- What it does: two people steady and lift a 26 kg robot by it, and a fall tether hooks on to it.
- Where: behind the neck, on the shoulder beam. The beam takes two ends, 95 mm apart, pointing straight forward, each up to 24 mm deep. It can be drilled from the front on the same centres, through a 7 mm wall.
- The grip should stand behind and above the beam, clear of the head, with room for a hand.
- Load: 1.9 kN straight up at the middle of the grip, when a slack line catches the robot.
- It shows, so it has to look like part of the robot and have no sharp edges.
- 100 a year, indoors; no special tooling.

A catch of 1.9 kN puts 950 N on each leg of a loop, so the joint at the beam decides the section. I use 6061 flat bar, 15 × 10 mm with 3 mm round edges, standing on edge. The grip is 56 mm behind the sockets' mouths: 53 Nm a leg, about 160 MPa. Laid flat, the bar would see well over 200.

The ends run back 44 mm, then the loop leans up at 46° for 52 mm and crosses over. That leaves 85 mm between the legs for a hand. The sockets take the bending; an M6 thread in each end only keeps the loop in.

All bends have a 29 mm centre-line radius. On the 15 mm side the outer fibre stretches by 7.5/29 = 26 %, far more than T6 allows, so the bar is bent soft and heat-treated to T6 afterwards. The first bends must be checked for cracks.

The model, in build123d:

```python
"""Handle. A loop of bent flat bar that leans back behind the neck; it also takes the fall tether, with 160 MPa at the sockets' mouths when a slack line catches the robot.
Drawn where it stands on the robot: X is forward, Y to its left, Z up, from the floor under the waist's axis."""

import math
from collections import namedtuple
from build123d import *

CUT = Mode.SUBTRACT


def polar(radius, degrees):
    return radius * math.cos(math.radians(degrees)), radius * math.sin(math.radians(degrees))


def facing(point, way, across=None):
    """A place whose Z points that way."""
    return Plane(point, x_dir=across, z_dir=way).location


def closed(bends):
    """A face from bends (start, middle, end), joined by straight lines."""
    edges = []
    for (a, middle, b), (c, _, _) in zip(bends, bends[1:] + bends[:1]):
        if (b - a).length > 1e-6:
            edges.append(Edge.make_three_point_arc(a, middle, b))
        if (c - b).length > 1e-6:
            edges.append(Edge.make_line(b, c))
    return Face(Wire(edges))


def outline(*corners):
    """A polygon through corners (u, v), or (u, v, radius) where it is rounded."""
    points, bends = [Vector(*c[:2]) for c in corners], []
    for k, (corner, p) in enumerate(zip(corners, points)):
        radius = corner[2] if len(corner) > 2 else 0
        a, b = (points[k - 1] - p).normalized(), (points[(k + 1) % len(points)] - p).normalized()
        half = math.radians(a.get_angle(b)) / 2
        reach = radius / math.tan(half)
        bends.append((p + a * reach, p + (a + b).normalized() * (radius / math.sin(half) - radius) if radius else p, p + b * reach))
    return closed(bends)


def oblong(u0, u1, v0, v1, radius=0):
    return outline((u0, v0, radius), (u1, v0, radius), (u1, v1, radius), (u0, v1, radius))


def spun(profile):
    """A profile of (radius, z) turned about Z."""
    return Solid.revolve(outline(*profile).moved(Plane.XZ.location), 360, Axis.Z)


def tube_profile(bore, d, z0, z1):
    return [(bore / 2, z0), (d / 2, z0), (d / 2, z1), (bore / 2, z1)]


def pattern(places, profile, mode=CUT):
    """One turned feature at each place."""
    feature = spun(profile)
    add([feature.moved(place) for place in places], mode=mode)


def drill(places, d, depth):
    pattern(places, tube_profile(0, d, -depth, 0))


Thread = namedtuple("Thread", "pitch clear recess head height key")
METRIC = {2: Thread(0.4, 2.4, 4.4, 3.8, 2, 1.5), 3: Thread(0.5, 3.4, 6, 5.5, 3, 2.5), 4: Thread(0.7, 4.5, 7.6, 7, 4, 3), 5: Thread(0.8, 5.5, 9.2, 8.5, 5, 4), 6: Thread(1, 6.6, 11, 10, 6, 5)}
TAPPING_D = 2.9
TAPPING_PILOT = 2.3
Screws = namedtuple("Screws", "seats size length grip")


def screws(points, way, size, length, grip):
    return Screws([facing(p, way) for p in points], size, length, grip)


def tap(places, size, depth, through=False, flat=False):
    """Tapped holes; a blind one has its drilled run-out, which ends in the drill's point or flat."""
    pitch = METRIC[size].pitch
    core, floor = (size - pitch) / 2, depth + 1.6 * pitch
    run_out = [(0, -depth)] if through else [(core, -depth), (core, -floor), (0, -floor - (0 if flat else core * math.tan(math.radians(20))))]
    pattern(places, [(0, 0), (size / 2, 0), (size / 2, -depth), *run_out])


def mouths(screws):
    """Of the threads or inserts that they go into."""
    return [seat * Pos(0, 0, -screws.grip) for seat in screws.seats]


def tapped(screws, through=None, flat=False):
    """The holes that they screw into: blind, or through a wall of that thickness."""
    depth = screws.length - screws.grip + 1.5 * METRIC[round(screws.size)].pitch
    if screws.size == TAPPING_D:
        drill(mouths(screws), TAPPING_PILOT, depth + 0.5)
    else:
        tap(mouths(screws), screws.size, through or depth, bool(through), flat)


X = Vector(1, 0, 0)
HANDLE_X, HANDLE_Y, HANDLE_Z, HANDLE_STUB, HANDLE_LEG, HANDLE_LEAN, HANDLE_BEND_R = -32, 47.5, 970, 44, 52, 46, 29  # its two ends; the lengths of stub and leg, to the corners that the bends round off; the lean and the bends' radius
HANDLE_W, HANDLE_T, HANDLE_EDGE = 15, 10, 3  # flat bar with round edges
SOCKET_FLOOR = 7
HANDLE_SCREWS = screws([(HANDLE_X + SOCKET_FLOOR, s * HANDLE_Y, HANDLE_Z) for s in (1, -1)], X, 6, 16, SOCKET_FLOOR)


def handle_section(side, gap=0):
    y, z = HANDLE_T / 2 + gap, HANDLE_W / 2 + gap
    return oblong(side * HANDLE_Y - y, side * HANDLE_Y + y, HANDLE_Z - z, HANDLE_Z + z, HANDLE_EDGE + gap)


back, up = polar(HANDLE_LEG, HANDLE_LEAN)
leg = [(HANDLE_X, HANDLE_Z), (HANDLE_X - HANDLE_STUB, HANDLE_Z), (HANDLE_X - HANDLE_STUB - back, HANDLE_Z + up)]
with BuildPart() as handle:
    with BuildLine() as path:
        FilletPolyline(*((x, HANDLE_Y, z) for x, z in leg), *((x, -HANDLE_Y, z) for x, z in reversed(leg)), radius=HANDLE_BEND_R)
    sweep(handle_section(1).moved(Plane.YZ.offset(HANDLE_X).location), path=path.wire())
    tapped(HANDLE_SCREWS)

result = handle.part
```
